A robot's elbow motor drives its reducer through one spur pair, and this is the motor's gear. Measured from the motor's mounting face, the 22 mm shaft has a shoulder at 8 mm, ends at 37 mm, and carries a 6 mm key and an M6 thread in its end; the wheel, module 2 with 72 teeth and a 20° pressure angle, lies from 33 to 47 mm with its axis 95 mm away. The pair runs at up to 3,450 rpm in both directions with 12 N m rated and about 25 N m at peak, in grease, inside a 54 mm bore that ends 51 mm from the face; the yearly need is 200.

The centre distance fixes the teeth: 2 × 95 / 2 − 72 = 23. That gives a 46 mm pitch circle and a 50 mm tip, 2 mm clear of the bore all round.

At 25 N m the tooth force is 25 / 0.023 = 1,090 N, about 120 MPa at the root over the wheel's 14 mm. With reversing load and 8.3 m/s at the pitch circle, I use 16MnCr5, hobbed and case-hardened, then ground in the bore and on the flanks.

The teeth run from 32 to 48 mm, so they overlap the wheel by 1 mm at each end. A 38 mm hub reaches back to the shaft's shoulder.

The 22 mm bore ends at 38 mm, 1 mm past the shaft, so that an end washer clamps the gear and not the shaft. A recess 29 mm wide and 10 mm deep hides washer and screw head. The keyway is broached right through.

CAD program (build123d, mm):

```python
"""J3 pinion."""

import math
from collections import namedtuple
from build123d import *

X, Y, Z = Vector(1, 0, 0), Vector(0, 1, 0), Vector(0, 0, 1)
CENTRE = [(0, 0)]
Turned = namedtuple("Turned", "outer inner necks grooves", defaults=((), (), ()))  # steps of (diameter, from, to[, diameter at the end]); necks are sunk outside, grooves inside
Motor = namedtuple("Motor", "size corner flange length cap_d cap pilot pcd screw shaft collar reach key end_screw")
Gear = namedtuple("Gear", "module teeth start end")


def polar(d, angles, at=(0, 0)):
    """Points on a circle: at the given angles, or so many evenly spaced, astride the axes."""
    if isinstance(angles, int):
        angles = [(k + 0.5) * 360 / angles for k in range(angles)]
    return [(at[0] + d / 2 * math.cos(math.radians(a)), at[1] + d / 2 * math.sin(math.radians(a))) for a in angles]


def rect(u0, u1, v0, v1):
    return [(u0, v0), (u1, v0), (u1, v1), (u0, v1)]


def plane(axis, level=0):
    """The sketch plane across an axis. Its coordinates are (y, z), (x, z) or (x, y)."""
    if isinstance(axis, Plane):
        return axis.offset(level)
    return {"x": Plane.YZ.offset(level), "y": Plane.XZ.offset(-level), "z": Plane.XY.offset(level)}[axis]


def on(axis, level, points=CENTRE):
    face = plane(axis, level)
    return [face.origin + face.x_dir * u + face.y_dir * v for u, v in points]


def tip_d(gear):
    return gear.module * (gear.teeth + 2)


KEY_RISE = {4: 1.5, 5: 2, 6: 2.5, 10: 3}  # DIN 6885: how far a key of this width stands out of its shaft
LEAD_IN = 0.5
KEY_PLAY = 0.3
LARGE = Motor(174, 28, 20, 195, 90, 48, 114.3, 200, 12, 32, 10, 74, 10, 8)  # J1, J2
MEDIUM = Motor(130, 25, 14, 160, 70, 36, 110, 145, 8, 22, 8, 37, 6, 6)  # J3
J3_PINION = Gear(2, 23, 32, 48)
PINION_RECESS = {LARGE: (41, 11), MEDIUM: (29, 10)}  # takes the end washer and screw


def outline_sketch(where, outline, corner=0):
    with BuildSketch(where) as sketch:
        Polygon(*outline, align=None)
        if corner:
            fillet(sketch.vertices(), corner)
    return sketch.sketch


def raise_to(sketch, axis, start, end, taper=0, mode=Mode.ADD):
    way = plane(axis, end).origin - plane(axis, start).origin
    extrude(sketch, way.length, dir=way.normalized(), taper=taper, mode=mode)


def slab(axis, outline, start, end, corner=0, mode=Mode.ADD):
    """An outline with round corners, extruded along an axis."""
    raise_to(outline_sketch(plane(axis, start), outline, corner), axis, start, end, mode=mode)


def discs(axis, d, start, end, points=CENTRE, mode=Mode.ADD):
    with BuildSketch(plane(axis, start)) as sketch:
        with Locations(*points):
            Circle(d / 2)
    raise_to(sketch.sketch, axis, start, end, mode=mode)


def spun(axis, profile, at=(0, 0), corner=0, mode=Mode.ADD):
    """A closed profile of (diameter, level), revolved about an axis."""
    origin, way = on(axis, 0, [at])[0], {"x": X, "y": Y, "z": Z}[axis]
    out = -Y if axis == "z" else -Z
    with BuildSketch(Plane(origin, out, out.cross(way))) as sketch:
        Polygon(*[(d / 2, level) for d, level in profile], align=None)
        if corner:
            fillet([v for v in sketch.vertices() if v.X > 0.01], corner)
    revolve(sketch.sketch, Axis(origin, way), mode=mode)


def contour(steps, inside=False):
    """The corners (diameter, z) of turned steps, with a lead-in on every square outside edge."""
    points, sign = [], -1 if inside else 1
    for k, (d, start, end, *last) in enumerate(steps):
        if last:
            points += [(d, start), (last[0], end)]
            continue
        before = sign * (d - (steps[k - 1][3:] or steps[k - 1])[0]) if k else math.inf
        after = sign * (d - steps[k + 1][0]) if k + 1 < len(steps) else math.inf
        eased = d - sign * 2 * LEAD_IN
        points += [(eased, start), (d, start + LEAD_IN)] if before > 3 * LEAD_IN else [(d, start)]
        points += [(d, end - LEAD_IN), (eased, end)] if after > 3 * LEAD_IN else [(d, end)]
    return [p for k, p in enumerate(points) if not k or p != points[k - 1]]


def bore_contour(piece):
    """The inner contour of a turned piece. A blind bore opens toward -z."""
    points, top = contour(piece.inner, inside=True), piece.outer[-1][2]
    if not points:
        return [(0, piece.outer[0][1]), (0, top)]
    d, _, floor = piece.inner[-1][:3]
    return points if floor == top else points[:-2] + [(d, floor), (0, floor), (0, top)]


def turn(piece):
    spun("z", contour(piece.outer) + bore_contour(piece)[::-1])
    for d, start, end in piece.necks:
        spun("z", rect(d, 2 * d, start, end), mode=Mode.SUBTRACT)
    for groove in piece.grooves:
        discs("z", *groove, mode=Mode.SUBTRACT)


def half_tooth(module, teeth, backlash, r):
    """Half the angle of a 20 degree involute tooth at a radius."""
    pitch, angle = module * teeth / 2, math.radians(20)
    involute = lambda a: math.tan(a) - a
    return math.degrees((math.pi * module / 2 - backlash) / (2 * pitch) + involute(angle) - involute(math.acos(min(pitch * math.cos(angle) / r, 1))))


def flank(module, teeth, backlash):
    """(radius, half the tooth's angle) at the root and at three points of the involute."""
    pitch = module * teeth / 2
    root, tip = pitch - 1.25 * module, pitch + module
    low = max(pitch * math.cos(math.radians(20)), root)
    return [(r, half_tooth(module, teeth, backlash, r)) for r in (root, low, low + 0.4 * (tip - low), tip)]


def backlash(gear):
    return 0.05 * gear.module


def cut_teeth(gear):
    """The gaps of a spur gear; a tooth stands on +x."""
    step = 180 / gear.teeth
    side = [polar(2 * r, [half])[0] for r, half in flank(gear.module, gear.teeth, backlash(gear))]
    other = [polar(2 * r, [2 * step - half])[0] for r, half in flank(gear.module, gear.teeth, backlash(gear))]
    with BuildSketch() as gap:
        with BuildLine():
            ThreePointArc(*side[1:])
            ThreePointArc(*other[1:])
            Polyline(side[3], polar(tip_d(gear) + 4, [step])[0], other[3])
            Polyline(*dict.fromkeys([side[1], side[0], other[0], other[1]]))
        make_face()
    with BuildPart() as cutter:
        raise_to(Pos(0, 0, gear.start) * gap.sketch, "z", gear.start, gear.end)
    with PolarLocations(0, gear.teeth):
        add(cutter.part, mode=Mode.SUBTRACT)


def keyway_depth(bore, key):
    return bore / 2 + KEY_RISE[key] + KEY_PLAY


def keyway(bore, key, start, end):
    slab("z", rect(0, keyway_depth(bore, key), -key / 2, key / 2), start, end, mode=Mode.SUBTRACT)


def pinion_blank(motor, gear):
    recess, deep = PINION_RECESS.get(motor, (0, 0))
    hub = min(1.5 * motor.shaft + 5, gear.module * (gear.teeth - 4))
    bore = [(motor.shaft, motor.collar, gear.end - deep)] + [(recess, gear.end - deep, gear.end)] * bool(deep)
    return Turned([(hub, motor.collar, gear.start), (tip_d(gear), gear.start, gear.end)], bore)


motor = MEDIUM
gear = J3_PINION

with BuildPart() as part:
    turn(pinion_blank(motor, gear))
    cut_teeth(gear)
    keyway(motor.shaft, motor.key, motor.collar, gear.end)

result = part.part
```
